We need the outer cover of a benchtop centrifuge: the deck and both sides, over a steel chassis.

Datum: rotor axis; x right, y rearwards, z up from the chassis floor (mm).
- Deck top at z 255. Sides flush with a 470 wide front panel that ends at y -253. Chassis rear face at y 235.5.
- Deck openings: radius 166.6 on the axis for the rim seal; 12 x 39 at (±188, -210) for guides; 29 x 51 at (-207, 151) for a grommet; corners R4.5. These rubber parts grip 1.5 sheet.
- Hinge screws M5 pass through into the chassis at x ±140 and ±180, y 216.
- Fixing points, M5: floor (±221, -173 and -23), screwed from below; rear wall x ±221, z 30 and 185. The cover also carries its own M4 earth stud, pressed in at (221, -98) where it rests on the floor.
- A fan draws 87 m³/h in through the left side; fingers must stay out.
- Wiped with detergent and 70% ethanol.
- 2,000 a year.

Deck and sides are one sheet of 1.5 mm DC01 steel, laser cut, bent into a U and powder coated. The thickness is what the seal, guides and grommet grip. With no joint between deck and sides, a spill on the deck cannot run in along its left and right edges. Laser cutting needs no press tool for 2,000 a year.

Each side has two lips, 23 mm wide, turned inwards: one on the chassis floor and one on its rear wall. They take the eight fixing screws, so no screw shows on the sides. Reliefs at the ends of each lip let it bend without tearing the side. The floor lips have 6.4 mm holes for clinch nuts, because the screws come from below.

The hinge holes are 6 mm clearance holes. The screws clamp the hinges through the deck to the chassis, which carries the lid.

The left side has 115 slots of 30 x 4 mm, too narrow for a finger. Together they open about 13,400 mm², so 87 m³/h enters at only 1.8 m/s.

The part in CadQuery (millimetres):

```python
"""Housing. y = 0 is 13 in front of the rotor axis and z = 0 is 20 below the chassis floor, so the brief's y is y - 13 here and its z is z - 20."""

import cadquery as cq

WIDTH = 470
REAR = 250
DECK = 275
FOOT_H, CHASSIS_T, SKIN_T = 15, 5, 1.5
FLOOR, SIDE = FOOT_H + CHASSIS_T, WIDTH / 2
SEAM = -240  # where fascia and housing meet
BACK = REAR - SKIN_T  # outer face of the chassis' rear wall
AXIS_Y = 13
VENT, VENT_PITCH, VENT_COUNT, VENT_AT = (30, 4), (38, 10), (5, 23), (-125, 146)
LIP_SCREWS = [(x, y) for x in (-221, 221) for y in (-160, -10)]
REAR_SCREWS = [(x, z) for x in (-221, 221) for z in (50, 205)]
CLINCH = {4: (5.4, 7.9), 5: (6.4, 8.7)}  # hole and body of self-clinching nuts
SEAL_R = 164
SEAL_T = 2.5
HINGE_X = 160
LEAF_HOLE_Y = -21
DECK_LEAF_HOLES = (-20, 20)
STRIKER_X = 188
STRIKER_Y = -197
GUIDE_SLOT = (7, 34)
GROMMET_SLOT = (24, 46)
GROMMET_Y = 164
COLLAR_T = 2.5
STRUT_X = -207
LIP_STUD = (221, -85)


def folded(plane, corners, t, width):
    """Sheet bent square at an inside radius of t; corners are the outside, anticlockwise."""
    outside = [cq.Vector(*p) for p in corners]
    left = [cq.Vector(0, 0, t).cross((b - a).normalized()) for a, b in zip(outside, outside[1:])]
    inside = [p + a + b for p, a, b in zip(outside, [cq.Vector()] + left, left + [cq.Vector()])]
    sheet = (
        cq.Workplane(plane)
        .workplane(offset=-width / 2)
        .polyline(outside + inside[::-1])
        .close()
        .extrude(width)
    )
    for points, radius in ((inside, t), (outside, 2 * t)):
        for p in points[1:-1]:
            middle = plane.toWorldCoords(p).toTuple()
            sheet = sheet.edges(cq.selectors.NearestToPointSelector(middle)).fillet(radius)
    return sheet


def flange(body, corner, inward, along, length, width, t):
    """A flange at an edge of the sheet, with a relief at each end; inward points back into the sheet."""
    plane = cq.Plane(corner, inward, cq.Vector(*inward).cross(cq.Vector(*along)))
    relief = cq.Workplane(plane).box(2 * (2.5 * t + 0.5), 2 * t, width + 4 * t)
    return body.cut(relief).union(folded(plane, [(0, length), (0, 0), (4 * t, 0)], t, width))


def holes(body, plane, points, d, depth=6):
    return body.cut(
        cq.Workplane(plane)
        .workplane(offset=-depth)
        .pushPoints(points)
        .circle(d / 2)
        .extrude(2 * depth)
    )


def deck_slots(points, slot):
    """Cutters for the collars of slots in the deck."""
    return (
        cq.Workplane("XY", origin=(0, 0, DECK))
        .pushPoints(points)
        .rect(slot[0] + 2 * COLLAR_T, slot[1] + 2 * COLLAR_T)
        .extrude(-SKIN_T)
        .edges("|Z")
        .fillet(2 + COLLAR_T)
    )


WALL = cq.Plane.XZ(origin=(0, BACK, 0))
TOP = cq.Plane.XY(origin=(0, 0, DECK))
LIP = cq.Plane.XY(origin=(0, 0, FLOOR))

front = SEAM + 0.5
housing = folded(
    cq.Plane.XZ(origin=(0, (front + REAR) / 2, 0)),
    [(SIDE, FLOOR), (SIDE, DECK), (-SIDE, DECK), (-SIDE, FLOOR)],
    SKIN_T,
    REAR - front,
)
for s in (-1, 1):
    housing = flange(housing, (s * SIDE, -85, FLOOR), (0, 0, 1), (-s, 0, 0), 23, 180, SKIN_T)
    housing = flange(housing, (s * SIDE, REAR, 128), (0, -1, 0), (-s, 0, 0), 23, 190, SKIN_T)

housing = housing.cut(
    cq.Workplane("XY", origin=(0, AXIS_Y, DECK)).circle(SEAL_R + SEAL_T + 0.1).extrude(-SKIN_T)
)
housing = housing.cut(deck_slots([(s * STRIKER_X, STRIKER_Y) for s in (-1, 1)], GUIDE_SLOT))
housing = housing.cut(deck_slots([(STRUT_X, GROMMET_Y)], GROMMET_SLOT))

housing = housing.cut(
    cq.Workplane("YZ", origin=(-SIDE, *VENT_AT))
    .rarray(*VENT_PITCH, *VENT_COUNT)
    .slot2D(*VENT)
    .extrude(SKIN_T)
)

housing = holes(housing, TOP, [(s * HINGE_X + x, REAR + LEAF_HOLE_Y) for s in (-1, 1) for x in DECK_LEAF_HOLES], 6)
housing = holes(housing, LIP, LIP_SCREWS, CLINCH[5][0])
housing = holes(housing, LIP, [LIP_STUD], 4)
housing = holes(housing, WALL, REAR_SCREWS, 6)

result = housing
```
